In a robot's forearm a 60 mm square servo motor is bolted to the inner side of your part, with its belt pulley on the outer side. Datum: motor axis in mid-position, u to the rear, v up. The driven pulley is at (−314, −65).

- Motor: 50 mm spigot, four flange holes for M5 on a 70 mm circle at 45°. Its pulley, 34 mm across, is on the shaft first.
- Casting: three posts, 16 mm across, with M5 threads at (−22, −44), (21, −44) and (48, −15).
- Tensioner: an M4 screw pushes along +u at v = −44.5, from a block that ends at u = −38.
- Obstacles: a wall of R56 about (8, −17), which runs on toward −u as a tangent falling 9°, and a boss of R5.5 at (56, 11).

The belt pulls up to 250 N; allow 2 mm of travel each way along u. Dry and closed. 300 a year.

The outline has to thread between wall and boss while the plate slides, which costs nothing extra on a laser. It is 6 mm S235, zinc plated, with the motor's four M5 holes tapped afterwards.

A 50.3 mm hole takes the spigot and lets the pulley through. Over the posts are three slots, 5.5 mm wide with 4 mm between end centres, all along u. The belt lies only 12° off that line, so nearly all the travel goes into tension.

The front edge is straight and square to u, at −34. The jack screw bears on it squarely, and 2 mm remain to the block when the belt is slack. The upper rear corner is cut off on a slope and passes the boss with about 2 mm left at full travel.

Once tension is set, three M5 screws at only 2 kN each hold 2 × 0.15 = 0.3 kN apiece. The 250 N of belt pull act at the motor axis, 37 mm off the middle of the three, and so also turn the plate with 250 × 0.037 = 9.2 Nm. Pull and turning together put about 160 N on the rear screw, the worst of them, and it holds with a margin of 1.9.

The part in CadQuery (millimetres):

```python
"""J5 motor plate. The brief's datum, the motor axis, is at x = 314, z = 65: u is x - 314 and v is z - 65. The motor's side is y = 74, and the pulley's is y = 80."""

import cadquery as cq

CLEARANCE = {5: 5.5}

# the motor's pilot and bolts
PILOT = 50
PCD = 70
BOLT = 5

MOTOR_PLATE = 6
J5_MOTOR_AT = (314, 65)
PLATE_LEVEL = 74
PLATE_POSTS = [(292, 21), (335, 21), (362, 50)]
PLATE_FRONT = 280
J5_PLATE = [(PLATE_FRONT, 12), (344, 12), (371, 40), (371, 58), (345, 95.5), (PLATE_FRONT, 95.5)]
SLOT_TRAVEL = 4

# XZ faces -y, so the plate's thickness is a negative distance
level = cq.Workplane("XZ", origin=(0, PLATE_LEVEL, 0))
motor = cq.Workplane("XZ", origin=(J5_MOTOR_AT[0], PLATE_LEVEL, J5_MOTOR_AT[1]))

plate = (
    level.polyline(J5_PLATE)
    .close()
    .extrude(-MOTOR_PLATE)
    .edges("|Y and (not (<X or >Z))")
    .fillet(6)
    .edges("|Y and (<X or >Z)")
    .fillet(4)
)

# pilot bore and tapped holes
plate = (
    plate.copyWorkplane(motor)
    .circle((PILOT + 0.3) / 2)
    .cutBlind(-MOTOR_PLATE)
    .copyWorkplane(motor)
    .polarArray(PCD / 2, 45, 360, 4)
    .circle(BOLT / 2)
    .cutBlind(-MOTOR_PLATE)
)

# slots for the posts
plate = (
    plate.copyWorkplane(level)
    .pushPoints(PLATE_POSTS)
    .slot2D(SLOT_TRAVEL + CLEARANCE[5], CLEARANCE[5])
    .cutBlind(-MOTOR_PLATE)
)

result = plate
```
